- Fixed magnet body of a spring brake in a motor. Datum: its front pole face and the axis.
- In front: a steel armature, 80 mm across, 0.35 mm off at full wear with its shim. Pulling it takes 548 N.
- Coil: ring 47.2 to 65.8 mm across, 17.5 mm long, 510 ampere-turns hot; leads leave rearward at radius 30 mm, 205°.
- Six springs, 7 mm across, on a 36 mm circle, 18.2 mm long when fitted, of which 0.2 mm lies in front of the datum.
- Three M4 brake bolts from the front, 73 mm circle, at 0°, 120°, 240°, reaching in 7.2 mm.
- Rear: housing seat at 23 mm, in an 80 H8 register; three M4 screws at 60°, 180°, 300°, same circle, reaching in 6 mm.
- Two 6 mm tubes pass at radius 38.3 mm, 165° and 195°.
- 22 mm shaft through it. 8,000 a year.

The core must lead flux round the coil and hold springs and screws in the same piece of steel. I turn it from a slug of S235, soft enough magnetically, and mill pockets, threads and tube grooves. Zinc keeps rust off.

The coil's window is 47 to 66 mm across and 18 deep, which leaves a 5 mm back. Pulling 548 N takes about 0.9 mWb, and the back passes it through π × 47 × 5 = 738 mm² at 1.2 T, short of saturation. The springs sit in the inner pole, in 7.4 mm pockets 18 deep, with 1.8 mm of steel to the bore and to the window. That pole keeps 986 mm² of face.

The outer ring is 7 mm thick and takes the M4 threads, front and rear ones 60° apart. The rim is 79.95 mm for the register. A 4 mm hole lets the leads out.

The model, in FreeCAD:

```python
"""Brake field core."""

import math
import FreeCAD as App
import Part
from FreeCAD import Vector

TAP_DRILL = {3: 2.5, 4: 3.3, 5: 4.2, 6: 5, 25: 23.5}
DRILL_POINT = 140
LEAD_IN = 0.5
SPIGOT_PLAY = 0.05
BRAKE_D = 80
FIELD_L = 23
FIELD_BORE = 25
WINDOW_ID = 47
WINDOW_OD = 66
WINDOW_DEEP = 18
BOLT_PCD = 73
FIELD_TAP = 8.5
FIELD_DRILL = 10.5
SPRINGS = 6
SPRING_PCD = 36
SPRING_HOLE, SPRING_DEEP = 7.4, 18
LEAD_R = 30
LEAD_TURN = 205
LEAD_HOLE = 4
TUBE_R = 38.3
TUBE_GROOVE = 7
PHASE_TURN = 195
SENSOR_TURN = 165
ORIGIN, X_AXIS, Z_AXIS = Vector(0, 0, 0), Vector(1, 0, 0), Vector(0, 0, 1)


def slope(degrees):
    return math.tan(math.radians(degrees))


def turned(x, y, degrees):
    c, s = math.cos(math.radians(degrees)), math.sin(math.radians(degrees))
    return x * c - y * s, x * s + y * c


def pattern(x, y, count, start=0):
    """The point (x, y), repeated round the axis."""
    return [turned(x, y, start + 360 * k / count) for k in range(count)]


def point_length(d):
    return d / 2 / slope(DRILL_POINT / 2)


BOLTS, FIELD_SCREWS = pattern(BOLT_PCD / 2, 0, 3), pattern(BOLT_PCD / 2, 0, 3, 60)
SPRING_SEATS = pattern(SPRING_PCD / 2, 0, SPRINGS)
LEAD_SPOT = turned(LEAD_R, 0, LEAD_TURN)


def tapped(d, thread, drilled):
    """A blind tapped hole that runs down from z = 0."""
    r = TAP_DRILL[d] / 2
    tip = point_length(2 * r)
    hole = Part.makeCylinder(d / 2, thread, Vector(0, 0, -thread))
    drill = Part.makeCylinder(r, drilled - thread, Vector(0, 0, -drilled))
    point = Part.makeCone(0, r, tip, Vector(0, 0, -drilled - tip))
    return hole.fuse([drill, point])


def tube_grooves():
    """Notches in the brake's rim for the two lead tubes."""
    w, end = TUBE_GROOVE / 2, TUBE_R + TUBE_GROOVE
    a, b = Vector(TUBE_R, w, 0), Vector(TUBE_R, -w, 0)
    c, d = Vector(end, -w, 0), Vector(end, w, 0)
    outline = Part.Wire([
        Part.Arc(a, Vector(TUBE_R - w, 0, 0), b).toShape(),
        Part.LineSegment(b, c).toShape(),
        Part.LineSegment(c, d).toShape(),
        Part.LineSegment(d, a).toShape(),
    ])
    groove = Part.Face(outline).extrude(Vector(0, 0, FIELD_L))
    return [groove.rotated(ORIGIN, Z_AXIS, turn) for turn in (PHASE_TURN, SENSOR_TURN)]


bore, outside = FIELD_BORE / 2, (BRAKE_D - SPIGOT_PLAY) / 2
core = Part.makeCylinder(outside, FIELD_L)
core = core.makeChamfer(LEAD_IN, [e for e in core.Edges if abs(e.CenterOfMass.z - FIELD_L) < 1e-6])
# The rim's seam lies in a tube groove
core = core.rotated(ORIGIN, Z_AXIS, SENSOR_TURN)

window = Part.makeCylinder(WINDOW_OD / 2, WINDOW_DEEP).cut(Part.makeCylinder(WINDOW_ID / 2, WINDOW_DEEP))
core = core.cut(Part.makeCylinder(bore, FIELD_L)).cut(window)

cutters = tube_grooves()
cutters += [Part.makeCylinder(SPRING_HOLE / 2, SPRING_DEEP, Vector(x, y, 0)) for x, y in SPRING_SEATS]
screw_hole = tapped(4, FIELD_TAP, FIELD_DRILL)
cutters += [screw_hole.rotated(ORIGIN, X_AXIS, 180).translated(Vector(x, y, 0)) for x, y in BOLTS]
cutters += [screw_hole.translated(Vector(x, y, FIELD_L)) for x, y in FIELD_SCREWS]
cutters.append(Part.makeCylinder(LEAD_HOLE / 2, FIELD_L, Vector(*LEAD_SPOT, 0)))
for cutter in cutters:
    core = core.cut(cutter)

result = core.removeSplitter()
Part.show(result)
```
